Two of a charcoal grill's four legs stand on plastic shoes; this is that leg, 60,000 a year. Heights are above the ground.

- The rim sheet's underside is at 799 and must stay clear.
- A front or rear wall lies on one face, with M6 screws on the leg's centreline at 788, 694 and 600. The same part must serve front and rear.
- On the outward face, M6 screws at 772 and 722 hold the cart handle and one at 600 an end cover.
- On the inward face, one M6 screw at 234 holds the bottom shelf.
- The shoe's square socket is 45.3 wide at its floor, 2.2 above the ground. Two opposite catches, 4 wide, reach in to 21.7 from its centre, between 10.2 and 16. The shoe may be fitted in any quarter turn.

The leg carries up to 250 N standing. Lifting the cart handle puts 150 N on it, 80 out from its face. It lives outdoors, beside a hot firebox.

The shoe's socket calls for a 45 mm square section, and screws arrive on three faces, so I take stock S235 square tube, 45 × 45 × 1. Its 173 mm² carries 250 N at under 2 MPa. The handle matters more: 150 × 80 / 50 is 240 N, pulling on the lower of its two screws.

A 1 mm wall holds only one M6 thread, so every screw gets a rivet nut. Their 9 mm bodies go in 9.2 holes, which leaves room for the powder coat.

The three wall-screw holes run through both faces, so one leg serves front and rear. The outward and inward holes pierce one wall only.

Near the bottom, 9.2 holes centred 14 above the ground go through all four faces. The shoe then snaps in at any quarter turn, and the same drill does every hole.

The tube is sawn to 795.3: it stands on the shoe's floor and ends 1.5 below the rim sheet. Sawing and jig drilling need no dies.

The part in OpenSCAD (millimetres):

```openscad
// Foot leg.

$fn = 96;

eps = 0.01;

SHEET = 1.0;
RIVET_D = 9;
RIVET_HOLE = RIVET_D + 0.2;  // with room for the coat
RIM = 800;
LEG = 45;
LEG_R = 2;
LEG_DROP = 2.5;
EAR_DROPS = [12, 106, 200];
MOUNT_DROPS = [28, 78];  // screws of the cart handle
LOW_DROP = EAR_DROPS[len(EAR_DROPS) - 1];
RACK_SCREW_Z = 234;
FOOT_WALL = 2.2;
CATCH_Z = 14;

module rounded_square(size, r) {
    offset(r = r)
        square(size - 2 * r, center = true);
}

// Its top is at z = 0 and its outer face toward +x; holes through y let it stand at front or rear.
module leg(bottom) {
    outer = concat(MOUNT_DROPS, [LOW_DROP]);
    length = RIM - LEG_DROP - bottom;
    inside = LEG - 2 * SHEET;

    difference() {
        translate([0, 0, -length])
            linear_extrude(length)
                difference() {
                    rounded_square(LEG, LEG_R);
                    rounded_square(inside, LEG_R - SHEET);
                }

        // ear holes
        for (drop = EAR_DROPS)
            translate([0, 0, LEG_DROP - drop])
                rotate([90, 0, 0])
                    cylinder(h = 2 * LEG, d = RIVET_HOLE, center = true);

        // outer holes
        for (drop = outer)
            translate([LEG / 2 - SHEET * 2, 0, LEG_DROP - drop])
                rotate([0, 90, 0])
                    cylinder(h = SHEET * 2 + eps, d = RIVET_HOLE);

        // rack hole
        translate([-LEG / 2 - eps, 0, RACK_SCREW_Z + LEG_DROP - RIM])
            rotate([0, 90, 0])
                cylinder(h = SHEET * 2 + eps, d = RIVET_HOLE);
    }
}

difference() {
    leg(FOOT_WALL);
    for (turn = [[90, 0, 0], [0, 90, 0]])
        translate([0, 0, CATCH_Z + LEG_DROP - RIM])
            rotate(turn)
                cylinder(h = 2 * LEG, d = RIVET_HOLE, center = true);
}
```
